Design the right side of a robot's welded tub. Measure x rearward from mid-wheelbase, y from the centreline and z from the ground. Its outer face is at y 100, between end plates at x ±354, from z 121 to the deck seal at 291.5. The 3 mm floor reaches y 96, its underside at z 123, and a tray 400 long and 170 wide drops in from above. Suspension brackets, with up to 2.5 kN at a pivot, hang on M6 screws at x ±261 and ±319, z 238, and x ±270 and ±306, z 135. M5 deck screws come down at y 80, x ±245 and ±325. Bulkhead ears 6 thick pass through at x ±223, z 186 to 240. Needed openings (x, z): 44 at (-228, 152), 16 at (258, 149), 20.4 at (-4, 226), 5.5 at (-56, 209). Rain stays out. 200 a year.

One folded sheet can give the side, a ledge for the floor and a seat for the deck seal, so the wall is a channel of 2 mm S235, laser cut and bent with 2 mm inside radius. All openings are cut in the flat.

The lower flange turns in to y 86. The floor laps it by 10 mm, which gives a seam to weld. The upper flange reaches y 70, so the deck screws at y 80 have metal on both sides and the seal has a flat band of 26 mm, up to the bend's 4 mm outer radius. Between x -212 and 212 that flange is cut back to y 87, which leaves the seal 9 mm of flat, and the tray passes with 2 mm a side.

The bulkhead slots are 6.5 × 54.5, a quarter of a millimetre free all round, which the weld closes. Screw holes are 8.7 and 6.4 mm, for closed clinch nuts: a 2 mm sheet is too thin to thread for M6, and an open nut would let water in.

The model, in build123d:

```python
"""Right wall."""

from collections import namedtuple
from build123d import *

AXLE_X = 300
NZ = (0, 0, -1)
PITCH = {3: 0.5, 4: 0.7, 5: 0.8, 6: 1, 8: 1.25, 10: 1.5, 12: 1.75, 16: 1.5, 18: 1.5}  # M16 and M18 are fine
LEAD_IN = 0.4
TUB_X, TUB_Y, TUB_BOTTOM, TUB_TOP = 354, 100, 121, 291.5  # the sill runs on under the steering boots without a step
WALL = 2
PLATE = 6
INSIDE_Y = TUB_Y - WALL
SILL_Y, LEDGE_Y, HATCH_Y, HATCH_X = 86, 70, 87, 212  # inner edges of the walls' flanges
WELD_GAP = 0.5
BULKHEAD_X, TAB_Z = 220, (186, 240)
BOOT_HOLE, GROMMET_HOLE, SOCKET_HOLE = 44, 16, 20.4
GROMMET_AT, CHARGE_AT, EARTH_AT = (258, 149), (-4, 226), (-56, 209)  # x, z
RAIL_Y = 80
RAIL_SCREWS = (-325, -245, 245, 325)
BRACKET_SCREWS = [(-39, 238), (19, 238), (-30, 135), (6, 135)]  # a, z, with a from the axle toward the robot's end; the lower pair sits where the floor stiffens the wall
RACK_X, RACK_Z = -228, 152


def outline(points, plane=Plane.XY):
    """A closed sketch through corners (x, y), or (x, y, radius) where a corner is rounded."""
    area = sum(p[0] * q[1] - q[0] * p[1] for p, q in zip(points, [*points[1:], points[0]]))
    with BuildSketch(plane) as sketch:
        Polygon(*[p[:2] for p in points[::1 if area > 0 else -1]], align=None)
        for x, y, radius in (p for p in points if len(p) == 3):
            fillet(sketch.vertices().sort_by_distance((x, y, 0))[0], radius)
    return sketch.sketch


def across(x=0):
    """The plane at x, on which a sketch is drawn in y and z."""
    return Plane.YZ.offset(x)


def side_view(y=0):
    """The plane at y, on which a sketch is drawn in x and z; it faces -y."""
    return Plane.XZ.offset(-y)


def level(z):
    return Plane.XY.offset(z)


def paired(points):
    """Points and their mirror images in the first coordinate, in order round an outline."""
    return [*points, *[(-p[0], *p[1:]) for p in points[::-1]]]


Bore = namedtuple("Bore", "kind at way d depth blind", defaults=[False])  # kind: "drill", "ream", "tap" or "counterbore"


def core_depth(hole):
    """How deep the tap drill's full diameter goes."""
    return hole.depth + 2 * PITCH[hole.d]


def drill(holes):
    """Holes, with a lead-in on those that are reamed and the drill's point under blind threads."""
    for hole in holes:
        r = hole.d / 2
        profile = [(0, 0), (r + LEAD_IN, 0), (r, LEAD_IN)] if hole.kind == "ream" else [(0, 0), (r, 0)]
        if hole.blind:
            core = r - PITCH[hole.d] / 2
            profile += [(r, hole.depth), (core, hole.depth), (core, core_depth(hole)), (0, core_depth(hole) + 0.6 * core)]
        else:
            profile += [(r, hole.depth), (0, hole.depth)]
        place = Plane(hole.at, z_dir=hole.way).location
        revolve(outline(profile, Plane(place * Plane.XZ.location)), Axis(hole.at, hole.way), mode=Mode.SUBTRACT)


CLINCH = {4: (5.4, 7.9, 2), 5: (6.4, 8.7, 2), 6: (8.7, 11, 4)}
extra_holes = [(CHARGE_AT, SOCKET_HOLE), (EARTH_AT, 5.5)]

with BuildPart() as wall:
    extrude(outline([(SILL_Y, TUB_BOTTOM), (TUB_Y, TUB_BOTTOM, 2 * WALL), (TUB_Y, TUB_TOP, 2 * WALL), (LEDGE_Y, TUB_TOP), (LEDGE_Y, TUB_TOP - WALL),
                     (INSIDE_Y, TUB_TOP - WALL, WALL), (INSIDE_Y, TUB_BOTTOM + WALL, WALL), (SILL_Y, TUB_BOTTOM + WALL)], across()), TUB_X, both=True)
    extrude(outline(paired([(HATCH_X, 0), (HATCH_X, HATCH_Y, 5)]), level(TUB_TOP)), -WALL, mode=Mode.SUBTRACT)
    with BuildSketch(side_view(TUB_Y)):
        with Locations(*paired([(BULKHEAD_X + PLATE / 2, sum(TAB_Z) / 2)])):
            Rectangle(PLATE + WELD_GAP, TAB_Z[1] - TAB_Z[0] + WELD_GAP)
        for at, d in [((RACK_X, RACK_Z), BOOT_HOLE), (GROMMET_AT, GROMMET_HOLE), *extra_holes]:
            with Locations(at):
                Circle(d / 2)
        with Locations(*paired([(AXLE_X + a, z) for a, z in BRACKET_SCREWS])):
            Circle(CLINCH[6][0] / 2)
    extrude(amount=WALL, mode=Mode.SUBTRACT)
    drill(Bore("drill", (x, RAIL_Y, TUB_TOP), NZ, CLINCH[5][0], WALL) for x in RAIL_SCREWS)

result = wall.part
```
